- Hand-worked water cylinder; four stand side by side in a control panel.
- Datum: bore axis at the flange's front face.
- Piston: two-ribbed rubber seal, 15.4 mm across when free; stop disc 14.7 mm; stroke 75 mm. The seal's crown comes to 88.5 mm at the end of the inward stroke.
- Two 3.5 mm tapping screws at ±10.8 mm, with 7.9 mm heads, keep the piston in.
- The neighbours' flanges overlap this one, 30 mm along. 4.8 mm bolts join them at ±15 mm by ±7.5 mm. The neighbours' piston screws come to ±19.2 mm.
- Outlet: soft tube, 4.8 mm outside, 3.2 mm inside, secured by a third tapping screw.
- 3.1 bar; suction to 0.9 bar.
- The water must be visible.
- 80,000 a year, plus 60,000 alike but with pivot pegs.

The seal decides the shape. It has 0.2 mm of squeeze, so the 15 mm bore tapers by only 0.03°, 0.05 mm on the radius over its length, and comes off a polished core. The seal lands on a flat end wall, which drives out most of the air.

Clear polypropylene shows the water. The wall is 0.8 mm at the closed end and thickens toward the flange, so that the outside releases from the mould. At 3.1 bar the thin end sees 0.31 × 7.5 / 0.8 = 3 MPa.

The flange, 41.5 × 30 × 7 mm, is hollow and ribbed to keep its walls thin. Reliefs at ±19.2 mm clear the neighbours' screws, so the flanges bolt up flat. The pegged version uses the same mould; here its peg inserts are blanked.

A 4.6 mm barb stretches the tube, and a boss beside it takes the screw whose head pinches the tube.

The part in build123d (millimetres):

```python
"""Master barrel. A large barrel without its pegs, for the panel."""

import functools
import math
from build123d import *

PITCH = 7.5
HOLE_D = 5.2
TEETH, TOOTH_W, TOOTH_TIP_D = 6, 1.3, 4.7  # the teeth are crush ribs, 0.1 tight on a 4.8 mm bolt
LEAD_IN_D = 5.8
LEAD_IN = 0.7
DRAFT, PIN_DRAFT = 1, 0.55  # degrees
STRIP_T = 4.5
FLANGE_W, FLANGE_T, FLANGE_R, FLANGE_WEB, FLANGE_RIM = 30, 7, 2.5, 1.5, 1
HOLE_BOSS_D, LOCK_BOSS_D, PILOT_D = 7.2, 5.1, 2.8
BARREL_FLOOR = 1.5  # the end wall: as in a syringe, the seal lands on it to end the stroke and drive out the air
BORE_DRAFT, SEAL_LEAD_IN = 0.03, 0.3  # as in a syringe, the bore comes to size off a polished core
BARREL_DRAFT = 0.52  # the wall thickens toward the flange, so that it leaves the cavity
TUBE_D = 4.8
SHROUD_GAP, SHROUD_T = 0.8, 0.9  # the gap takes the tube as it swells on the nozzle, and leaves 1 mm of steel in the mould, 0.7 beside the lock boss
LOCK_OFFSET, LOCK_BOSS_L, LOCK_HOLE_L = 5.6, 12.8, 13.3
LOCK_GAP = 0.45  # the lock screw's head squeezes the tube's stretched 0.7 wall to this against the nozzle's tip
NOZZLE_D, NOZZLE_BORE, NOZZLE_L = 4.4, 1.8, LOCK_BOSS_L - LOCK_GAP
BARB_D, BARB_L, BARB_BACK, NOZZLE_TIP_D = 4.6, 2, 0.35, 3.9  # the barb stretches the tube's bore by 44% and seals on its crest
RELIEF = 0.3  # round a neighbour's retaining screws, in a large flange
DISC_GAP = 6.5
DISC_T = 1.4
LARGE = dict(bore=15, outside=16.6, length=90, flange_l=41.5, holes_x=2 * PITCH, retainer=10.8, boss=8, nozzle_x=0,
             stop=91, head_l=24, head_w=9, head_t=10, eye=PITCH, stem=10, wall=1.6, neck=8.4, button=12.2,
             squeeze=0.2, room=0.05, shore=50, drag=5)  # 13.3 ml
SMALL = dict(bore=9, outside=10.6, length=85, flange_l=36, holes_x=1.5 * PITCH, retainer=7.8, boss=7, nozzle_x=-3,
             stop=86, head_l=16, head_w=8.5, head_t=8, eye=PITCH / 2, stem=6, wall=1.2, neck=4.2, button=5.6,
             squeeze=0.15, room=0.2, shore=40, drag=1.2)  # 4.5 ml
for size in (LARGE, SMALL):
    size.update(depth=size["length"] - BARREL_FLOOR, seat=size["stop"] + DISC_GAP + DISC_T)
TAPPING_D = 3.5
TAPPING_HEAD_D = 7.9
TAPPING_HEAD_H = 2.2
FROM_BOTTOM = (Align.CENTER, Align.CENTER, Align.MIN)


def slope(length, angle=PIN_DRAFT):
    return length * math.tan(math.radians(angle))


@functools.cache
def toothed_hole(depth):
    """The room of one toothed hole, centred on the origin: six teeth between drafted grooves, and a lead-in at each mouth."""
    root, tip, mouth = HOLE_D / 2, TOOTH_TIP_D / 2, LEAD_IN_D / 2
    with BuildPart(mode=Mode.PRIVATE) as hole:
        with BuildSketch():
            Circle(root - slope(depth / 2))
            with PolarLocations(root, TEETH, start_angle=180 / TEETH):
                Rectangle(root, TOOTH_W, mode=Mode.SUBTRACT)
        extrude(amount=depth / 2, both=True, taper=-PIN_DRAFT if depth > STRIP_T else 0)
        Cylinder(tip, depth)
        with Locations(Pos(0, 0, -depth / 2), Pos(0, 0, depth / 2) * Rot(180, 0, 0)):
            Cone(mouth, mouth - LEAD_IN, LEAD_IN, align=FROM_BOTTOM)
            if depth > STRIP_T:  # the teeth grip over the middle 4.5 mm, and ease off beyond it
                Cone(tip + slope((depth - STRIP_T) / 2), tip, (depth - STRIP_T) / 2, align=FROM_BOTTOM)
    return hole.part


size = LARGE
end_peg = None
side_peg = None

length, radius, tip = size["flange_l"], size["bore"] / 2, size["outside"] / 2
end, depth = size["length"], size["depth"]
holes = [(x, y) for x in (-size["holes_x"], size["holes_x"]) for y in (-PITCH, PITCH)]
retainers = [(-size["retainer"], 0), (size["retainer"], 0)]
nozzle_x, lock_x = size["nozzle_x"], size["nozzle_x"] + LOCK_OFFSET
with BuildPart() as part:
    with BuildSketch(Plane.XY.offset(FLANGE_T / 2)):
        RectangleRounded(length, FLANGE_W, FLANGE_R)
    extrude(amount=FLANGE_T / 2, both=True, taper=DRAFT)
    with BuildSketch(Plane.XY.offset(FLANGE_T)):  # pockets between the rim and the ribs
        RectangleRounded(length - 2 * FLANGE_RIM, FLANGE_W - 2 * FLANGE_RIM, FLANGE_R - FLANGE_RIM)
        with GridLocations(2 * size["holes_x"], 0, 2, 1):
            Rectangle(FLANGE_RIM, FLANGE_W, mode=Mode.SUBTRACT)
        with GridLocations(length + 2 * size["holes_x"], 2 * PITCH, 2, 2):
            Rectangle(length, FLANGE_RIM, mode=Mode.SUBTRACT)
    extrude(amount=FLANGE_WEB - FLANGE_T, taper=PIN_DRAFT, mode=Mode.SUBTRACT)
    for spots, across in ((holes, HOLE_BOSS_D), (retainers, size["boss"])):
        with Locations(*spots):
            Cone(across / 2 + slope(FLANGE_T), across / 2, FLANGE_T, align=FROM_BOTTOM)
    Cone(tip + slope(end, BARREL_DRAFT), tip, end, align=FROM_BOTTOM)
    with BuildSketch(Plane.XY.offset(end)):  # a half shroud round the nozzle
        with Locations((nozzle_x, 0)):
            Circle(TUBE_D / 2 + SHROUD_GAP + SHROUD_T)
            Circle(TUBE_D / 2 + SHROUD_GAP, mode=Mode.SUBTRACT)
            Rectangle(TUBE_D, 2 * TUBE_D, align=(Align.MAX, Align.CENTER), mode=Mode.SUBTRACT)
    extrude(amount=NOZZLE_L, taper=PIN_DRAFT)
    crest = NOZZLE_L - BARB_L
    with BuildSketch(Plane((nozzle_x, 0, end), x_dir=(1, 0, 0), z_dir=(0, -1, 0))):  # the nozzle and its barb
        Polygon((0, 0), (NOZZLE_D / 2, 0), (NOZZLE_D / 2 - slope(crest), crest - BARB_BACK), (BARB_D / 2, crest),
                (NOZZLE_TIP_D / 2, NOZZLE_L), (0, NOZZLE_L), align=None)
    revolve(axis=Axis((nozzle_x, 0, 0), (0, 0, 1)))
    with Locations((lock_x, 0, end)):
        Cone(LOCK_BOSS_D / 2 + slope(LOCK_BOSS_L), LOCK_BOSS_D / 2, LOCK_BOSS_L, align=FROM_BOTTOM)
    for way in (1, -1):
        if end_peg:
            add(Plane((way * length / 2, PITCH, FLANGE_T / 2), x_dir=(0, 1, 0), z_dir=(way, 0, 0)) * end_peg)
        if side_peg:
            add(Plane((-size["holes_x"], way * FLANGE_W / 2, FLANGE_T / 2), x_dir=(1, 0, 0), z_dir=(0, way, 0)) * side_peg)
    if size is LARGE:  # in a panel flange lies on flange: reliefs take the heads and points of the neighbours' retaining screws
        with GridLocations(2 * (2 * size["holes_x"] - size["retainer"]), 0, 2, 1):
            with Locations((0, 0, FLANGE_T - TAPPING_HEAD_H - RELIEF)):
                Cylinder(TAPPING_HEAD_D / 2 + RELIEF, FLANGE_T, align=FROM_BOTTOM, mode=Mode.SUBTRACT)
            Cone(TAPPING_D / 2 + RELIEF, TAPPING_D / 2 + RELIEF + slope(FLANGE_T, DRAFT), FLANGE_T, align=FROM_BOTTOM, mode=Mode.SUBTRACT)
    taper = slope(depth / 2, BORE_DRAFT)
    Cone(radius + taper, radius - taper, depth, align=FROM_BOTTOM, mode=Mode.SUBTRACT)
    Cone(radius + SEAL_LEAD_IN, radius - SEAL_LEAD_IN, 1.5, align=FROM_BOTTOM, mode=Mode.SUBTRACT)
    with Locations((nozzle_x, 0, depth)):
        Cone(NOZZLE_BORE / 2, NOZZLE_BORE / 2 + slope(BARREL_FLOOR + NOZZLE_L), BARREL_FLOOR + NOZZLE_L + 0.1, align=FROM_BOTTOM, mode=Mode.SUBTRACT)
    with Locations((lock_x, 0, end + LOCK_BOSS_L - LOCK_HOLE_L)):
        Cone(PILOT_D / 2 - slope(LOCK_HOLE_L), PILOT_D / 2, LOCK_HOLE_L, align=FROM_BOTTOM, mode=Mode.SUBTRACT)
    with Locations(*retainers):
        Cone(PILOT_D / 2, PILOT_D / 2 - slope(FLANGE_T), FLANGE_T, align=FROM_BOTTOM, mode=Mode.SUBTRACT)
    with Locations((0, 0, FLANGE_T / 2)), Locations(*holes):
        add(toothed_hole(FLANGE_T), mode=Mode.SUBTRACT)

result = part.part
```
